The cast foot of an outdoor camera head has a 14 mm opening in a flat, machined side face, closed by a flat metal cover 30 mm wide and 32 mm high. Design the seal between the two. From the opening's centre, four M3 screws stand 11 mm to each side and 12 mm above and below, and the machined face reaches at least 16.5 mm in every direction. Nothing moves, but the joint must keep out dust and jets of water to IP65, and the cover may be taken off for service. We need 100 a year.

This is a static face seal between two flats, so a flat gasket does the job without a groove in the casting. EPDM stands weather and ozone, and the shape is simply cut from 1.5 mm sheet.

The outline follows the cover at 30 × 32 mm, with 4 mm corners. The 15 mm bore is 1 mm larger than the opening, so a slightly shifted gasket doesn't hang into it. Four 3.4 mm holes clear the screws and also locate the gasket.

Between the bore and each screw hole remain 16.3 − 7.5 − 1.7 = 7.1 mm of rubber, which is the real sealing land. Outside the screw holes only 2.3 mm is left; that strip just holds the piece together. The screws squeeze the sheet by a fifth, to 1.2 mm. Nothing stops them there, so they must be tightened evenly.

CAD program (FreeCAD, mm):

```python
"""Port gasket."""

import FreeCAD as App
import Part
from FreeCAD import Vector

CLEARANCE = {2: 2.4, 2.5: 2.9, 3: 3.4, 4: 4.5, 5: 5.5, 6: 6.6, 8: 9}  # ISO 273, medium
PORT_GASKET = 1.5


def square(dx, dy):
    return [(dx, dy), (-dx, dy), (-dx, -dy), (dx, -dy)]


def port_plate(t):
    plate = Part.makeBox(30, 32, t, Vector(-15, -16, 0))
    corners = [e for e in plate.Edges if e.BoundBox.ZLength > t / 2]
    plate = plate.makeFillet(4, corners)
    holes = [Part.makeCylinder(CLEARANCE[3] / 2, t, Vector(x, y, 0)) for x, y in square(11, 12)]
    return plate.cut(holes)


result = port_plate(PORT_GASKET).cut(Part.makeCylinder(15 / 2, PORT_GASKET))
Part.show(result)
```
